This is one of two upright plates that carry a boom's foot pin on a slewing turret. Take x forward from the slew axis and y up from the deck.

The pin's seat, a welded-in tube of 114.3 mm outside, is at (95, 695). It brings up to 185 kN in any direction in the plate's plane. The deck gives footing from x = −440 to 440. Welded to the inside face are a front wall (x = 280 to 299, up to y = 390) and a rear wall (x = −135 to −116, y = 310 to 690). A gusset stands outside at x = 180. A shelf bracket butts against the rear edge at x = −365, y = 505 to 575.

Fitters must reach a rotary union on the axis, 170 mm across, with hose ports 65 to 183 mm above the deck. The turret, about 1 t, is lifted by its cheeks. A name plate with M4 screws at 150 × 50 goes on the outside. 40 a year.

The 185 kN at 695 mm height settles the thickness: 32 mm S355 plate, plasma cut. The foot runs from x = −365 to 375, and the plate rises to 780 mm, leaving 28 mm of metal above the seat's hole.

The union needs a window, 285 × 230 mm with its sill at 25 mm. It splits the foot into two legs, 230 and 225 mm wide. With the whole force level, the moment at mid-window is 185 × 0.555 = 103 kN m, which puts 200 kN into each leg: 28 MPa. Each leg also bends under half the push, for another 40 MPa. About 70 MPa is modest for S355. The window's upper corners have a 55 mm radius.

A 50 mm lifting hole sits behind the pin with 40 mm of plate above it. Four M4 holes, 9 mm deep, take the name plate without piercing the cheek.

CAD program (CadQuery, mm):

```python
"""Near cheek."""

import cadquery as cq

P32 = 31.75
FIT_UP = 0.2                                       # the welder dresses plasma-cut holes until their piece goes in
CHEEK_REAR, CHEEK_FRONT, CHEEK_H = -365, 375, 780
WINDOW_REAR, WINDOW_FRONT, WINDOW_SILL, WINDOW_TOP = -135, 150, 25, 255
LIFTING_HOLE, LIFTING_D = (-190, 715), 50
NAME_PLATE_AT = (-185, 570)
NAME_PLATE_SCREWS, NAME_PLATE_TAP_DEPTH = (150, 50), 9
FOOT = (95, 695)
PIN_SIZES = {80: (90, 114.3, 102, 120), 70: (80, 114.3, 92, 110), 60: (68, 95.25, 82, 100), 50: (58, 82.55, 72, 90)}
PITCH = {3: 0.5, 4: 0.7, 6: 1, 8: 1.25, 10: 1.5, 12: 1.75, 16: 2, 20: 2.5, 30: 3.5}


def corners_of(size, about=(0, 0)):
    return [(about[0] + i * size[0] / 2, about[1] + j * size[1] / 2) for i in (-1, 1) for j in (-1, 1)]


def tap(places, d, depth):
    """Solids that make tapped blind holes below places, with the drill's run-on and point."""
    pitch = PITCH[d]
    core, drilled = (d - pitch) / 2, depth + 3 * pitch
    hole = (
        cq.Workplane("XZ")
        .polyline([(0, 1), (d / 2, 1), (d / 2, -depth), (core, -depth), (core, -drilled), (0, -drilled - 0.6 * core)])
        .close()
        .revolve(360, (0, 0, 0), (0, 1, 0))
    )
    return [hole.val().moved(place) for place in places]


NAME_PLATE_TAPS = [cq.Location((*p, P32)) for p in corners_of(NAME_PLATE_SCREWS, NAME_PLATE_AT)]

outline = [(CHEEK_REAR, 0), (CHEEK_FRONT, 0), (CHEEK_FRONT, 335), (160, CHEEK_H), (-220, CHEEK_H), (CHEEK_REAR, 620)]
window = (
    cq.Workplane("XY")
    .box(WINDOW_FRONT - WINDOW_REAR, WINDOW_TOP - WINDOW_SILL, P32, centered=False)
    .edges("|Z and <Y").fillet(16)
    .edges("|Z and >Y").fillet(55)
    .translate((WINDOW_REAR, WINDOW_SILL, 0))
)

part = (
    cq.Workplane("XY")
    .polyline(outline).close()
    .extrude(P32)
    .edges("|Z and (not <Y)").fillet(60)
    .moveTo(*FOOT).circle(PIN_SIZES[70][1] / 2 + FIT_UP).cutThruAll()
    .moveTo(*LIFTING_HOLE).circle(LIFTING_D / 2).cutThruAll()
    .cut(window)
)
for hole in tap(NAME_PLATE_TAPS, 4, NAME_PLATE_TAP_DEPTH):
    part = part.cut(hole)

result = part
```
